When a motor turns a switch's spindle, the switch tries to roll out of its open holder. At one station nothing presses on it from above. Design the finger that keeps it down; it rides on the motor's bracket, which moves 20 mm to and fro.

Measure forward (toward the switch) from the rear edge of the bracket's top face. That face is 8 deep and 44 wide, with two M3 threads 4 forward and 4 to each side of the middle. With the bracket forward, the switch's outer end is at 60, and its outermost rib runs from 62 to 65, its top 14 below the face. A contact follows from 66, just as high. A turning socket, 14 in diameter, lies below on an axis 22 under the face and reaches to 42.

With the bracket back, the finger must be clear of the switch. The spindle takes 0.3 N m, which lifts the 46 mm wide body against the finger. 1.2 million strokes a year; 20 fingers a year.

The finger needs to reach over a socket, drop 14 mm and stop just above a rib. It is a cranked bar of 6061-T6, 16 wide and 6 thick, 69 long. The sole is nominally 0.2 mm above the rib, which leaves the switch hardly any roll; so small a gap has to be tried on real switches. A 3 × 1 mm bevel at the tip leads it over the rib. Drawn back, the tip stands 11 mm clear of the switch.

The body rolls about one lower edge, 23 mm from the middle, and meets the sole 8 mm beyond the middle. The force is 0.3 N m / 31 mm = 10 N. At the screws that makes 10 × 61 = 610 N mm, or 11 MPa between their holes, and the tip gives 0.04 mm. Each M3 screw sees about 80 N.

The whole profile is milled on its side in one pass, so seat and sole keep their distance. The two screw holes follow from above, then the anodising.

CAD program (build123d, mm):

```python
"""Switch keeper. At this station nothing presses on the switch from above: this finger comes with the socket over the switch's outermost rib, and keeps the switch from rolling.

The origin is the middle of the rear edge of the bracket's top face; forward, toward the switch, is -X, and Z points up."""

from build123d import *

UP = (0, 0, 1)
BELOW = (Align.CENTER, Align.CENTER, Align.MAX)
CUT = Mode.SUBTRACT
CLEARANCE = {3: 3.4, 4: 4.5, 5: 5.5, 6: 6.6, 8: 9.0}


def spots(way, level, pairs):
    """Places on the face at level that looks along way; each pair gives the other two coordinates."""
    k = [abs(v) for v in way].index(1)
    return [Plane((*p[:k], level, *p[k:]), z_dir=way).location for p in pairs]


DIAL_TOP = 45
NEST_R = 166
SWITCH_L = 52
SWITCH_H = 15
LEDGE_Z = 4
SPINDLE_Z = 58
STRIP_H = 2
SWITCH_TOP = DIAL_TOP + LEDGE_Z + SWITCH_H + STRIP_H
TURNER_R = 285
TURNER_STROKE = 20
BASE_T = 10
SLIDE_H = 20
STEPPER_X = -13
SADDLE_W = 44
KEEPER_W, KEEPER_T, KEEPER_GAP, KEEPER_OVER, KEEPER_SCREWS = 16, 6, 0.2, 9, [(-4, -4), (-4, 4)]


def drilled(places, d, depth):
    with Locations(*places):
        Cylinder(d / 2, depth, align=BELOW, mode=CUT)


def cleared(places, size, depth):
    drilled(places, CLEARANCE[size], depth)


def outline(points, plane=Plane.XY):
    """A face through (u, v) or (u, v, corner radius)."""
    with BuildSketch(plane) as sketch:
        Polygon(*[p[:2] for p in points], align=None)
        for p in points:
            if len(p) > 2:
                fillet(sketch.vertices().sort_by_distance((*p[:2], 0))[0], p[2])
    return sketch.sketch


SADDLE_Z = SPINDLE_Z - BASE_T - SLIDE_H
SADDLE_TOP = SADDLE_Z + SADDLE_W / 2

tip = NEST_R + SWITCH_L / 2 - KEEPER_OVER + TURNER_STROKE - TURNER_R - STEPPER_X
sole = SWITCH_TOP + KEEPER_GAP - BASE_T - SLIDE_H - SADDLE_TOP
side = [(0, 0), (0, KEEPER_T), (tip + 15, KEEPER_T, 6), (tip, sole + 5), (tip, sole + 1), (tip + 3, sole), (tip + 9, sole), (tip + 20, 0, 6)]
with BuildPart() as keeper:
    extrude(outline(side, Plane.XZ), KEEPER_W / 2, both=True)
    cleared(spots(UP, KEEPER_T, KEEPER_SCREWS), 3, KEEPER_T)

result = keeper.part
```
